Two hollow columns of a glue dispensing robot end open at the top, where drips and dropped screws could fall in. Each end measures 72 mm front to back and 23 mm across, including a 3 mm side cover, and has two M3 threads 15 mm from the inner face and 4 mm from the front and rear; the columns mirror each other, and 800 closures a year are needed.

Nothing loads this part, so a 1.5 mm sheet of 5052 is enough, laser cut to 23 x 72 mm with 1 mm corner radii. It covers the column and the edge of its side cover together, which leaves no open joint on top.

The two 3.4 mm holes lie off centre across the width but evenly from both ends. Turned through 180 degrees, the same piece therefore fits the opposite column, and one drawing serves all 800. Low button-head screws hold it, since the sheet is too thin to countersink. It is anodised matt.

The part in FreeCAD (millimetres):

```python
"""Column cap. The origin is the middle of its underside; the column's inner face lies at x = -11.5, its front and rear at y = -36 and 36."""

import FreeCAD as App
import Part
from FreeCAD import Vector

REAR_Y = 467
COLUMN_Y, COLUMN_W, COLUMN_COVER_T = 395, 20, 3
SHEET = 1.5
CLEARANCE = {3: 3.4, 4: 4.5, 5: 5.5, 6: 6.6}

FLANGE_YS = (COLUMN_Y + 4, REAR_Y - 4)
COLUMN_CAP_SCREWS = [Vector(3.5, y - (COLUMN_Y + REAR_Y) / 2, 0) for y in FLANGE_YS]

width = COLUMN_W + COLUMN_COVER_T
length = REAR_Y - COLUMN_Y

part = Part.makeBox(width, length, SHEET, Vector(-width / 2, -length / 2, 0))
part = part.makeFillet(1, [e for e in part.Edges if e.BoundBox.ZLength > SHEET / 2])

holes = [Part.makeCylinder(CLEARANCE[3] / 2, SHEET, seat) for seat in COLUMN_CAP_SCREWS]
result = part.cut(holes)
Part.show(result)
```
